Requirements for the plate that closes each end of a linear axis. Datum: centre line and underside of the axis, as (across, up) in mm; depth from the plate's inner face.

- Base end: M5 threads at (±32, 7.5) and (±59.5, 16); 4 mm dowels at (±46, 8), standing out 5 mm. Their spacing may scatter.
- Only the base may bear on the machine bed.
- Lid: 104 mm wide, crown at 74.3, rests at 64.5 and laps 11 mm over the plate. M2.5 screws at ±24.5 across, 5.5 deep.
- Two rubber stops with 6 mm M4 studs at (±42, 56). A stalled carriage pushes them with 540 N in all.
- A circuit board on the carriage can overrun into the plate at (20, 21), 1.6 mm thick and 9 mm high.
- M3 nuts must enter the base's side grooves, at height 8, with the plate fitted.
- Fitters lift the 16 kg axis by its ends.
- Width 140 at most, thickness 25; 1,200 a year.

Both faces carry recesses at different depths, so I mill the plate from 6061-T6 flat bar, 20 mm thick, and anodise it with threads and dowel fits masked.

The 540 N acts at height 56 and tips the plate about its foot. The upper M5 screws then see about 540 × 55.5 × 15.5 / 578 = 800 N each, which M5 carries easily.

One dowel sits in a round hole and fixes the position. The other sits in a 6 mm slot that points at the first, so spacing errors do not jam. The foot ends 0.5 mm above the machine bed.

The top steps down into a tongue 11.2 mm deep for the lid, whose crown the rest of the plate follows. Inside, a 7 × 14 mm pocket, 7 mm deep, lets the board in. Pockets at the lower corners, 11 mm long, pass the nuts. Outside, a recess 99 × 28 mm and 10 mm deep gives fingers a hold, with its edges rounded 2 mm.

The model, in CadQuery:

```python
"""End plate. Lies on its inner face, with the module's height along y."""

from math import radians, sin, tan
import cadquery as cq

BODY_W = 138
PITCH = {2.5: 0.45, 3: 0.5, 4: 0.7, 5: 0.8}
CORE_DRILL = {2.5: 2.05, 3: 2.5, 4: 3.3, 5: 4.2}
CLEARANCE = {2.5: 2.9, 3: 3.4, 4: 4.5, 5: 5.5}
RUN_OUT = 3  # pitches of drilled hole under a blind thread
DRILL_POINT = 118
MOUTH = 0.3
EDGE_BREAK = 0.3  # on the milled edges that a hand meets
DOWEL_D = 4
DOWEL_DEPTH = 7
DOWEL_DRILL = 3.8
CHIP_ROOM = 0.5
END_SCREWS = [(side * y, z) for y, z in ((32, 7.5), (59.5, 16)) for side in (-1, 1)]
END_DOWELS = [(side * 46, 8) for side in (-1, 1)]
COVER_W, COVER_TOP, COVER_FLAT, COVER_SLOPE, COVER_R = 104, 74.3, 15, 2.5, 4
SKIRT_Z, COVER_LAP, COVER_GAP = 64.5, 11, 0.2
COVER_SEAT = SKIRT_Z
COVER_SCREW_Y = 24.5
COVER_SCREW_IN = 5.5
COVER_THREAD = 7.5
END_T, END_SHOULDER, END_SHOULDER_R, END_FOOT_R, END_ROOT_R, END_EDGE_R = 20, 63, 6, 2.5, 3, 2
END_FOOT_Z = 0.5  # clear of the machine's bed, so that only the base's milled underside bears on it
TONGUE_W, TONGUE_RAMP, TONGUE_R = 84, 4, 10  # under the cover
GRIP_W, GRIP_H, GRIP_Z, GRIP_R, GRIP_DEPTH, GRIP_FLOOR_R = 99, 28, 30, 10, 10, 1.5
END_BORE, END_BORE_DEPTH = 9.5, 5.5
DOWEL_SLOT_L = 6  # the first dowel locates the plate; the second only clocks it, in a slot 4 H7 wide that points at the first
ENTRY_L, ENTRY_W, ENTRY_DEPTH, ENTRY_Z, ENTRY_R = 11, 10, 6, 7.5, 3  # lets nuts into the T-slot
BUFFER_Y = 42
BUFFER_Z = 56
BUFFER_THREAD = 8
RELIEF, RELIEF_AT, RELIEF_R = (7, 14, 7), (20, 21), 3  # clears the Hall board while the buffers give
SIDES = (-1, 1)


def mirrored(half):
    """A closed outline, from its right half going up."""
    return [*half, *((-a, *rest) for a, *rest in reversed(half))]


def rounding(before, corner, after):
    """Start, middle and end of the arc that rounds a corner (x, y, radius)."""
    at, radius = cq.Vector(*corner[:2]), corner[2]
    back, on = ((cq.Vector(*other[:2]) - at).normalized() for other in (before, after))
    half = back.getAngle(on) / 2
    return [
        at + back * (radius / tan(half)),
        at + (back + on).normalized() * (radius / sin(half) - radius),
        at + on * (radius / tan(half)),
    ]


def outline(corners, z=0):
    """A closed wire at height z through corners (x, y, radius), anticlockwise."""
    turns = [rounding(corners[k - 2], corners[k - 1], corner) for k, corner in enumerate(corners)]
    last = turns[-1][-1]
    wire = cq.Workplane("XY", origin=(0, 0, z)).moveTo(last.x, last.y)
    for start, middle, end in turns:
        wire = wire.lineTo(start.x, start.y).threePointArc((middle.x, middle.y), (end.x, end.y))
    return wire.close()


def rounded_box(length, width, height, r):
    """A block that stands on z = 0, with its upright edges rounded."""
    return cq.Workplane("XY").box(length, width, height, centered=(True, True, False)).edges("|Z").fillet(r)


def blind_hole(d, depth, drill_d, drill_depth):
    """A chamfered hole, finished to d, that ends in its drill's point."""
    point = drill_depth + drill_d / 2 / tan(radians(DRILL_POINT / 2))
    corners = [(0, 0), (0, -point), (drill_d / 2, -drill_depth), (drill_d / 2, -depth), (d / 2, -depth), (d / 2, -MOUTH), (d / 2 + MOUTH, 0)]
    return cq.Workplane("XZ").polyline(corners).close().revolve(360, (0, 0, 0), (0, 1, 0)).val()


def tap(size, depth):
    return blind_hole(size, depth, CORE_DRILL[size], depth + RUN_OUT * PITCH[size])


def ream(depth):
    return blind_hole(DOWEL_D, depth, DOWEL_DRILL, depth + CHIP_ROOM)


def crown(y):
    """Height of the cover's top at y."""
    return COVER_TOP - max(y - COVER_FLAT / 2, 0) * tan(radians(COVER_SLOPE))


def end_outline(*top):
    return mirrored([(BODY_W / 2, END_FOOT_Z, END_FOOT_R), (BODY_W / 2, END_SHOULDER, END_SHOULDER_R), *top])


END_CROWN = [(COVER_W / 2, crown(COVER_W / 2), COVER_R), (COVER_FLAT / 2, COVER_TOP, 100)]
END_FACE = end_outline((COVER_W / 2, END_SHOULDER, END_ROOT_R), *END_CROWN)
TONGUE_STEP = [(TONGUE_W / 2 + TONGUE_RAMP, END_SHOULDER, TONGUE_R), (TONGUE_W / 2, COVER_SEAT, TONGUE_R)]
END_TONGUE = end_outline(*TONGUE_STEP)
TONGUE_L = COVER_LAP + COVER_GAP

# Plate, grip and tongue
grip = rounded_box(GRIP_W, GRIP_H, GRIP_DEPTH, GRIP_R).translate((0, GRIP_Z, END_T - GRIP_DEPTH))
part = (
    outline(END_FACE, TONGUE_L)
    .extrude(END_T - TONGUE_L)
    .cut(grip.translate((0, 0, GRIP_FLOOR_R)))
    .faces(">Z")
    .edges()
    .fillet(END_EDGE_R)
    .union(outline(END_TONGUE).extrude(TONGUE_L))
    .cut(grip.faces("<Z").edges().fillet(GRIP_FLOOR_R))
)

# Pockets in the inner face
entry = rounded_box(2 * ENTRY_DEPTH, ENTRY_W, ENTRY_L, ENTRY_R)
for side in SIDES:
    part = part.cut(entry.translate((side * BODY_W / 2, ENTRY_Z, 0)))
part = part.cut(rounded_box(*RELIEF, RELIEF_R).translate((*RELIEF_AT, 0)))
part = part.cut(cq.Workplane("XY").pushPoints([END_DOWELS[1]]).slot2D(DOWEL_SLOT_L, DOWEL_D).extrude(DOWEL_DEPTH))
part = part.faces("<Z").edges().chamfer(EDGE_BREAK)

# Holes; the inner face's workplane looks outward, with its x along the part's y
outer = cq.Workplane("XY", origin=(0, 0, END_T))
inner = cq.Workplane("YX")
seat = cq.Workplane("ZX", origin=(0, COVER_SEAT, 0))
dowel_hole = ream(DOWEL_DEPTH)
buffer_hole = tap(4, BUFFER_THREAD)
cover_hole = tap(2.5, COVER_THREAD)
part = (
    part.copyWorkplane(outer)
    .pushPoints(END_SCREWS)
    .cskHole(END_BORE, END_BORE + 2 * MOUTH, 90, depth=END_BORE_DEPTH)
    .copyWorkplane(inner)
    .pushPoints([(y, x) for x, y in END_SCREWS])
    .cskHole(CLEARANCE[5], CLEARANCE[5] + 2 * MOUTH, 90, depth=END_T)
    .copyWorkplane(inner)
    .pushPoints([END_DOWELS[0][::-1]])
    .cutEach(lambda loc: dowel_hole.moved(loc), True)
    .copyWorkplane(inner)
    .pushPoints([(BUFFER_Z, side * BUFFER_Y) for side in SIDES])
    .cutEach(lambda loc: buffer_hole.moved(loc), True)
    .copyWorkplane(seat)
    .pushPoints([(COVER_SCREW_IN, side * COVER_SCREW_Y) for side in SIDES])
    .cutEach(lambda loc: cover_hole.moved(loc), True)
)

result = part
```
